This roller carries the machine on the inside of its rubber track. There are eight per machine, 2,400 a year.

All widths are from the roller's middle.
- The track's inner surface runs 65 mm below the axle.
- Two rows of lugs stand up from it, 20 mm high, between 14 and 30 mm on each side. The roller must keep them in line.
- It turns on two 25 × 52 × 15 mm ball bearings, whose inner faces are at 35 mm. Outside each is a mud seal, 52 mm outside diameter and 7 mm wide.
- The fixed axle between the bearings is 30 mm in diameter.
- The carrier's walls are at 60 mm on each side.

Crossing a ridge puts 4.2 kN on one roller. It runs in mud and sand at walking pace.

The track leaves two strips to run on, outside its lugs, so the roller becomes a dumbbell. Two 130 mm rims, each with a 20 mm land, carry the load almost directly over the bearings. The 44 mm waist between them therefore carries little, and 5.5 mm of wall is enough.

The rims' inner flanks slope, and they leave about 1 mm beside the lug tips to guide the track. The lugs clear the body below them.

I use cast iron, which takes abrasion and suits this bulky shape. It is sand-cast lying down, because the waist would lock a standing pattern in the mould. Turning then finishes it.

Each end is bored 23 mm deep for bearing and seal. The bore is 0.02 mm tight, since the outer ring turns while the load keeps its direction, and a loose ring would creep in its seat. A 40 mm relief behind each bearing keeps the shoulder off its inner ring. The middle bore of 33 mm clears the axle by 1.5 mm all round. At 116 mm wide, the roller has 2 mm to each wall.

The model, in FreeCAD:

```python
"""Roller."""

import FreeCAD as App
import Part
from FreeCAD import Vector

BEARING = {6204: (20, 47, 14), 6205: (25, 52, 15), 6206: (30, 62, 16), 6207: (35, 72, 17)}  # ISO 15
HUB_SEAT = 0.02  # N7 in a hub, under the bearing's outside; bearings that are tight on both rings are bought with C4 play
HUB_BORE = BEARING[6205][1] - HUB_SEAT
RELIEF = (40, 1.5)  # behind a 6205, so that the shoulder bears on its outer ring only
ROLLER_HALF = 58

lead = 0.5  # lead-in on every end, shoulder and mouth
seat = HUB_BORE / 2
relief = RELIEF[0] / 2
bore = 33 / 2
shoulder = ROLLER_HALF - 23
step = shoulder - RELIEF[1]

# half sections of a round piece, as (radius, z)
outside = [(63, -58), (65, -56), (65, -36), (63, -34), (32, -29), (22, -21), (22, 21), (32, 29), (63, 34), (65, 36), (65, 56), (63, 58)]
upper = [
    (bore, step - lead),
    (bore + lead, step),
    (relief, step),
    (relief, shoulder - lead),
    (relief + lead, shoulder),
    (seat, shoulder),
    (seat, ROLLER_HALF - lead),
    (seat + lead, ROLLER_HALF),
]
inside = [(r, -z) for r, z in upper[::-1]] + upper

points = [Vector(r, 0, z) for r, z in outside + inside[::-1]]
profile = Part.Face(Part.makePolygon(points + [points[0]]))

result = profile.revolve(Vector(0, 0, 0), Vector(0, 0, 1), 360)
Part.show(result)
```
